Lead's note on the ram's lower stop: a bar on the back of the ram's column carries two bumpers, which land on fixed lugs when the ram comes down.

Datum: x from the column's middle, y back from its rear face, z down from its top edge. The column is 12 mm thick and has holes for M5 screws from the front at x -16, 0 and 16, z 8, with 6.5 mm of metal under the heads. The bumpers are 12 mm across and 10 mm long, on M4 studs of 6 mm. They point down at x ±30, y 6.5, and start at z 16.

The bar passes between two carriage legs whose inner sides are at x ±37, and in front of a plate whose edge is at y 14.5. It goes on from above, once the ram hangs on its rails. The drive's peak lands 1,200 N on each bumper. Sixty are needed each year.

Twelve millimetres of depth and 72 of length fit the gap: 2.5 mm stays free to the plate behind and 1 mm to each leg. With the bumpers' faces set 16 mm down, the bar is 16 mm high and ends level with the column's top. I saw it from 6061-T6 flat bar and anodise it.

Each bumper pushes up 14 mm outside the outer screw. There, 1,200 x 14 = 16,800 N mm on a section of about 500 mm³ makes 34 MPa, with the screw's hole taken off. With the push shared evenly by the three screws, the bar bends most at the middle one: 1,200 x 30 - 800 x 16 = 23,200 N mm, or 47 MPa. 6061-T6 yields at about 240 MPa.

The three M5 screws share 2,400 N, 800 N each or 56 MPa in shear, and the push's 6.5 mm offset adds about 650 N of pull. Their holes are tapped through the full 12 mm, so a 16 mm screw has 9.5 mm of thread and nothing stands out behind. The bumpers' M4 holes are blind, 7.5 mm of thread for a 6 mm stud, so the studs screw home and the bumpers seat flat.

CAD program (build123d, mm):

```python
"""Z stop bar. Here z runs up from the floor, with the column's top edge at 738, and the column's rear face is at y -46.5."""

import math
from dataclasses import dataclass, replace
from build123d import *

UP = (0, 0, 1)
DOWN = (0, 0, -1)
FORE = (0, -1, 0)
SIDES = (-1, 1)
LOW = (Align.CENTER, Align.CENTER, Align.MIN)
PITCH = {2.5: 0.45, 3: 0.5, 4: 0.7, 5: 0.8, 6: 1, 10: 1.5}
SHEET = 1.5
SLAB = 12  # the column's thickness and the bar's depth
BUMPER_D = 12
BUMPER_STUD = (4, 6)
COVER_Y = (-60, 94)
RAM_FACE = COVER_Y[0] + SHEET
RAM_BACK = RAM_FACE + SLAB
RAM_Z = (250, 738)
Z_RAIL_X = 52
LEG_W = 30
LEG_IN = Z_RAIL_X - LEG_W / 2
STOP_BAR_X, STOP_BAR_Z = LEG_IN - 1, (RAM_Z[1] - 16, RAM_Z[1])


@dataclass(frozen=True)
class Screws:
    """Like screws. Each spot is the seat under a head and the way from tip to head; grip is what they pass before their thread."""

    d: float
    length: int
    grip: float
    spots: tuple
    head: str = "Cap"

    @property
    def places(self):
        return [Plane(at, z_dir=way).location for at, way in self.spots]

    def on(self, *frames):
        return replace(self, spots=tuple((point(f, at), heading(f, way)) for f in frames for at, way in self.spots))

    def both_sides(self):
        return replace(self, spots=self.spots + tuple(((-at[0], *at[1:]), (-way[0], *way[1:])) for at, way in self.spots))


def point(frame, at=(0, 0, 0)):
    return tuple(round(v, 4) for v in (frame * Pos(*at)).position)


def heading(frame, way):
    return tuple(round(b - a, 4) for a, b in zip(point(frame), point(frame, way)))


def screws(d, length, grip, way, seats, head="Cap"):
    return Screws(d, length, grip, tuple((seat, way) for seat in seats), head)


def through_sleeve(d, length, sleeve):
    return screws(d, length, sleeve, UP, [(0, 0, sleeve)])


Z_LOW_BUMPERS = [Plane((s * (STOP_BAR_X - BUMPER_D / 2), RAM_BACK + BUMPER_D / 2 + 0.5, STOP_BAR_Z[0]), z_dir=DOWN).location for s in SIDES]
BUMPER_SCREW = through_sleeve(*BUMPER_STUD, 0)
STOP_BAR_SCREWS = screws(5, 16, SLAB - 5.5, FORE, [(x, RAM_FACE + 5.5, sum(STOP_BAR_Z) / 2) for x in (-16, 0, 16)])


def block(xs, ys, zs, mode=Mode.ADD):
    with Locations((min(xs), min(ys), min(zs))):
        Box(abs(xs[1] - xs[0]), abs(ys[1] - ys[0]), abs(zs[1] - zs[0]), align=Align.MIN, mode=mode)


def about(middle, size):
    return (middle - size / 2, middle + size / 2)


def disc(d, z0, z1, places=((0, 0),), mode=Mode.ADD):
    with Locations(*places), Locations((0, 0, min(z0, z1))):
        Cylinder(d / 2, abs(z1 - z0), align=LOW, mode=mode)


def hole(d, z0, z1, places=((0, 0),)):
    disc(d, z0, z1, places, Mode.SUBTRACT)


def thread(d, top, depth, places):
    """A blind tapped hole down from top, with its core hole two pitches deeper."""
    hole(d, top, top - depth, places)
    hole(d - PITCH[d], top, top - depth - 2 * PITCH[d], places)


def tapped(joint, through=0):
    if through:
        hole(joint.d, -joint.grip, -joint.grip - through, joint.places)
    else:
        thread(joint.d, -joint.grip, math.ceil(2 * (joint.length - joint.grip + 1.5 * PITCH[joint.d])) / 2, joint.places)


with BuildPart() as bar:
    block(about(0, 2 * STOP_BAR_X), (RAM_BACK, RAM_BACK + SLAB), STOP_BAR_Z)
    tapped(STOP_BAR_SCREWS, through=SLAB)
    tapped(BUMPER_SCREW.on(*Z_LOW_BUMPERS))

result = bar.part
```
